Under the motor of a vertical ball-screw drive hang a brake, 56 mm across and 29 mm long, and an encoder. This part carries the motor's housing, on a plate 46 mm above its own seat in the base plate, and surrounds both of them. Below, it drops into a 73.1 mm recess 2 mm deep; above, it receives that plate's 56.96 mm spigot. Four M3 screws on a 66.5 mm circle hold it at each end. The drive pushes or pulls with up to 790 N. Leads must come out at one side, and a feeler gauge must reach the brake's air gap 36 mm above the seat. Yearly need: 200.

A short tube does all of this. It is turned from 6061 tube to 73 mm outside and 57 mm inside and parted off at 46 mm. The bore clears the brake by 0.5 mm all round and centres the spigot above, so one diameter serves both.

The 8 mm wall is there for the screws: an M3 thread on the 66.5 mm circle keeps 1.75 mm of metal outside it. Strength is no issue, as 790 N on some 1,400 mm² beside the window is under 1 MPa. The threads are 9.5 mm deep at both ends.

One window, 26 mm wide, is milled from the lower edge to 40 mm. It lets the leads out and shows the brake's gap at 36 mm, and a closed ring 6 mm high remains under the motor.

The model, in build123d:

```python
"""Lift stand."""

import math
from build123d import *

PITCH = {2: 0.4, 3: 0.5, 4: 0.7, 5: 0.8, 6: 1}
EDGE = 0.5
LIFT_D = 73
LIFT_PCD = 66.5
LIFT_SPIGOT = 2
STAND_Z = 8
STAND_BORE = 57
STAND_WINDOW = (26, 40)
BRAKE_Z = 52
STAND_TOP = BRAKE_Z + LIFT_SPIGOT
LIFT_TAP = 9.5
UP = (0, 0, 1)
DOWN = (0, 0, -1)
WEST = (-1, 0, 0)
HANGING = (Align.CENTER, Align.CENTER, Align.MAX)


def polar(r, az):
    return r * math.cos(math.radians(az)), r * math.sin(math.radians(az))


def circle_of(pcd, count, start=0):
    return [polar(pcd / 2, start + 360 * k / count) for k in range(count)]


def facing(points, way):
    """Places whose +Z points along way: out of a hole's mouth, or toward a screw's head."""
    return [Location(Plane(origin=p, z_dir=way)) for p in points]


def level(points, z, way=UP):
    return facing([(x, y, z) for x, y in points], way)


def holes(places, d, depth):
    with Locations(*places):
        Cylinder(d / 2, depth, align=HANGING, mode=Mode.SUBTRACT)


def tapped(places, m, depth):
    """Blind thread, with the core hole two pitches deeper."""
    holes(places, m, depth)
    holes(places, m - PITCH[m], depth + 2 * PITCH[m])


def broken(profile):
    """A turned outline of (r, z) corners; a third number chamfers that corner."""
    points = []
    for before, corner, after in zip(profile[-1:] + profile[:-1], profile, profile[1:] + profile[:1]):
        for r, z, *_ in (before, after) if len(corner) == 3 else ():
            share = corner[2] / math.hypot(r - corner[0], z - corner[1])
            points.append((corner[0] + (r - corner[0]) * share, corner[1] + (z - corner[1]) * share))
        points += [corner] * (len(corner) == 2)
    return points


def half_section(profile):
    with BuildSketch(Plane.XZ) as half:
        Polygon(*broken(profile), align=None)
    return half.sketch


LIFT_HOLES = circle_of(LIFT_PCD, 4, 45)
STAND_H = STAND_TOP - STAND_Z
STAND_PROFILE = [(STAND_BORE / 2, 0, EDGE), (LIFT_D / 2, 0, EDGE), (LIFT_D / 2, STAND_H, EDGE), (STAND_BORE / 2, STAND_H, EDGE)]


def stand_window():
    """For the leads, and for a feeler gauge in the brake's gap."""
    with BuildSketch() as window:
        RectangleRounded(STAND_WINDOW[0], 2 * STAND_WINDOW[1], 7)
    return window.sketch


with BuildPart() as stand:
    revolve(half_section(STAND_PROFILE), Axis.Z)
    extrude(Plane.YZ * stand_window(), amount=LIFT_D, dir=WEST, mode=Mode.SUBTRACT)
    tapped(level(LIFT_HOLES, 0, DOWN) + level(LIFT_HOLES, STAND_H), 3, LIFT_TAP)

result = stand.part
```
